Eight jointed shafts come down through a tapping head to spindles in a guide plate. A frame must hang that plate from four posts, in line with the gearbox above.

Datum: the middle of the taps on the frame's underside; z up.
- Posts: 40 mm across, at (±86, ±45), standing on top. Each has a pilot 19 mm across and 3 mm long, and an M8 thread.
- The guide plate lies flat against the underside. It has M10 screws at (±101, ±20) and 8 mm dowels at (±100, 0).
- Shaft ends 10 mm across turn at (±34.5, ±5.5) and (±45.5, ±5.5). They are pinned to the spindles 17 mm above the datum.
- An oil-mist valve, M6, on the right side must feed the shafts' joints.
- Load: 2,100 N downward if the taps jam.
- It travels with the head at 250 mm/s.
- 60 a year.

Even in a jam the load is small for four M10 threads; position and thread depth decide this piece. It is milled from 6061-T6 plate, 235 x 140 x 32 mm, light because it moves with the head.

A 140 x 64 mm window leaves room round the shafts and for their pins. Seats for the post pilots are bored in the top, and reamed dowel holes in the underside place the guide plate. The fitter therefore aligns nothing by eye.

The thickness holds M10 threads 21 mm deep, with 4.5 mm more for the drill. The M8 screws into the posts sit in counterbores 9 mm deep. Their 8 mm heads stay below the surface, and the guide plate lies flat.

The mist way runs in from the right at y = 9.5. There it passes above the dowel hole, nearly 4 mm clear of the M10 hole, and opens into the window.

The part in CadQuery (millimetres):

```python
"""Spindle frame."""

import cadquery as cq

HEAD_W, HEAD_L, HEAD_R = 235, 140, 2
GUIDE_SCREWS = [(x, y) for x in (-101, 101) for y in (-20, 20)]
FRAME_T, FRAME_WINDOW = 32, (140, 64)
PILLARS = [(x, y) for x in (-86, 86) for y in (-45, 45)]
PILLAR_PILOT, PILOT_L = 19, 3  # at both ends
HEAD_DOWELS, DOWEL_D, PRESS = [(-100, 0), (100, 0)], 8, 0.02
SEAT_FIT = 0.01
MIST_AT = (9.5, 26)
PITCH = {3: 0.5, 4: 0.7, 5: 0.8, 6: 1, 8: 1.25, 10: 1.5, 12: 1.75, 16: 2}
CLEAR = {3: 3.4, 4: 4.5, 5: 5.5, 6: 6.6, 8: 9, 10: 11, 12: 13.5}


def tapped(wp, d, depth):
    """Blind threads, with the tap drill three pitches deeper."""
    pitch = PITCH[d]
    return wp.cboreHole(round(d - pitch, 1), d, depth, depth + 3 * pitch)


def dowel_holes(wp, d, spots, lead=0.5):
    """Blind and reamed, with the drill a little deeper."""
    wp = wp.pushPoints(spots).cskHole(d, d + 2 * lead, 90, 14)
    return wp.pushPoints(spots).hole(DOWEL_D - 0.2, 15)


FRAME_COUNTERBORE = (15, 9)

window = (
    cq.Workplane("XY").rect(*FRAME_WINDOW).extrude(FRAME_T).edges("|Z").fillet(10)
)
part = (
    cq.Workplane("XY")
    .rect(HEAD_W, HEAD_L)
    .extrude(FRAME_T)
    .edges("|Z")
    .fillet(HEAD_R)
    .cut(window)
)

part = (
    part.faces("<Z")
    .workplane(origin=(0, 0, 0))
    .pushPoints(PILLARS)
    .cboreHole(CLEAR[8], *FRAME_COUNTERBORE)
)

# pillar seats, with a lead-in chamfer
part = (
    part.faces(">Z")
    .workplane(origin=(0, 0, FRAME_T))
    .pushPoints(PILLARS)
    .hole(PILLAR_PILOT + SEAT_FIT, PILOT_L + 0.5)
)
part = (
    part.faces(">Z")
    .edges(cq.selectors.RadiusNthSelector(1))  # between the head and window corners
    .chamfer(0.5)
)

part = tapped(
    part.faces("<Z").workplane(origin=(0, 0, 0)).pushPoints(GUIDE_SCREWS), 10, 21
)
part = dowel_holes(
    part.faces("<Z").workplane(origin=(0, 0, 0)), DOWEL_D - PRESS, HEAD_DOWELS
)

# oil mist for the joints and bushes
part = (
    part.faces(">X")
    .workplane(origin=(HEAD_W / 2, *MIST_AT))
    .cboreHole(5, 6, 7, (HEAD_W - FRAME_WINDOW[0]) / 2)
)

result = part
```
